We need the lengthwise member of a tracked base's centre frame. Two of them join a front and a rear crossbeam, both 100 mm square tube, whose facing sides are 868 mm apart. The tops must be flush, because together they form the face to which a customer welds his machine, and nothing may hang below the crossbeams. A 4 mm fender wall stands along the outer side and is fixed to the top edge.

For the worst case, put the frame's whole load of 39.2 kN on the two members at mid-length, 19.6 kN each. The frame works outdoors and both ends get closed off by the crossbeams. Weight matters, as the base is already over its target. Yearly need: 400.

A square tube of the crossbeams' own size gives flush faces above and below with only two saw cuts, so I use 100 × 100 mm in S355, 868 mm long.

The wall is the real choice. As a simple beam with 19.6 kN in the middle, the rail sees 19.6 × 0.868 / 4 = 4.3 kN m. With a 3 mm wall the section modulus is about 35,400 mm³, so the stress is about 120 MPa. A 5 mm wall would add 5 kg to each rail for strength that isn't needed.

Welding shuts both ends, and the air inside expands as the last seam is laid. A 6 mm hole in the middle of the underside lets it out, away from the mounting face.

CAD program (build123d, mm):

```python
"""Rail."""

from build123d import *

TUBE = 100
RAIL_WALL = 3
CROSS_XS = (-748, 220)
RAIL_L = CROSS_XS[1] - CROSS_XS[0] - TUBE
VENT_D = 6


def tube_section(plane, wall):
    with BuildSketch(plane) as sketch:
        RectangleRounded(TUBE, TUBE, 2 * wall)
        RectangleRounded(TUBE - 2 * wall, TUBE - 2 * wall, wall, mode=Mode.SUBTRACT)
    return sketch.sketch


length = RAIL_L
wall = RAIL_WALL

with BuildPart() as part:
    extrude(tube_section(Plane.YZ, wall), length / 2, both=True)
    with Locations((0, 0, -TUBE / 2)):
        Hole(VENT_D / 2, 2 * wall)

result = part.part
```
